Please design the bearing block on which a robot's sprung drive arm pivots. Each robot has one on the left and one on the right, 400 a year, and I would like a single part for both.

The block stands on a 4 mm steel chassis plate. The pivot axis runs crosswise, 15 mm above the plate. Two flanged plain bushes, 18 mm outside, 12 mm long including a 1 mm flange, go in from the two sides. Over their flanges the assembly must measure 52 mm.

The tyre runs 150 mm behind the axis. When the robot turns, it is pushed sideways with up to 85 N. The axis must stay square to the direction of travel, or the wheels fight each other.

There is room for 27 mm ahead of the axis, 40 mm behind it, and 40 mm above the plate.

The flanges take 2 of the 52 mm, so the block is 50 mm wide. It is sawn 48 mm long from drawn aluminium flat bar, 50 × 30 mm, whose faces are good enough for the chassis and the flanges as they come. One 18 mm bore is reamed right through, which puts both bushes in line.

The side push makes 85 N × 0.15 m = 12.8 N·m about the vertical. The bushes' middles are 40 mm apart, so each takes about 320 N from it, or 1.7 MPa on its bore.

Screws alone would let the block turn within their clearance. Two 6 mm pins therefore set it square, on one diagonal, and two M6 screws from below hold it on the other. They stand 16 mm from the axis, which leaves 4 mm of metal beside the bore. The pattern looks the same after half a turn, so one part fits both sides.

The model, in build123d:

```python
"""Pivot block. Two pins set it square on the chassis, so that the wheels run parallel. It fits either way round, and on either side."""

from build123d import *

STEEL_T = 4
PITCH = {3: 0.5, 4: 0.7, 5: 0.8, 6: 1, 8: 1.25}
CASTOR_H = 66
CHASSIS_Z = CASTOR_H + STEEL_T
WHEEL_D = 150
AXLE_Z = WHEEL_D / 2
PIVOT_Z = 85
BLOCK_SIZE = (50, 48, 30)
BLOCK_HOLES = (17, 16)
BLOCK_TAP = 14
BLOCK_PIN = 6
BUSH_D = 18
SIDES = (1, -1)  # left, right
UPSIDE_DOWN = Rot(180, 0, 0)


def outward(side, x, y=0, z=AXLE_Z):
    """A place on that side whose z looks outward and whose x looks up."""
    return Plane((side * x, y, z), x_dir=(0, 0, 1), z_dir=(side, 0, 0)).location


BLOCK_SCREWS, BLOCK_PINS = ([(side * BLOCK_HOLES[0], way * side * BLOCK_HOLES[1]) for side in SIDES] for way in SIDES)


def bore(places, diameter, depth, above=1):
    """Holes into the piece that is being built, down the z of each place."""
    with Locations(*[place * Pos(0, 0, (above - depth) / 2) for place in places]):
        Cylinder(diameter / 2, depth + above, mode=Mode.SUBTRACT)


def level(points, z, turn=Rot(0, 0, 0)):
    return [Pos(x, y, z) * turn for x, y in points]


BLOCK_BORE = outward(1, BLOCK_SIZE[0] / 2, 0, PIVOT_Z - CHASSIS_Z)

with BuildPart() as pivot:
    Box(*BLOCK_SIZE, align=(Align.CENTER, Align.CENTER, Align.MIN))
    bore([BLOCK_BORE], BUSH_D, BLOCK_SIZE[0])
    bore(level(BLOCK_SCREWS, 0, UPSIDE_DOWN), 6, BLOCK_TAP)
    bore(level(BLOCK_SCREWS, 0, UPSIDE_DOWN), 6 - PITCH[6], BLOCK_TAP + 1.5 * PITCH[6])
    bore(level(BLOCK_PINS, 0, UPSIDE_DOWN), BLOCK_PIN, BLOCK_SIZE[2])

result = pivot.part
```
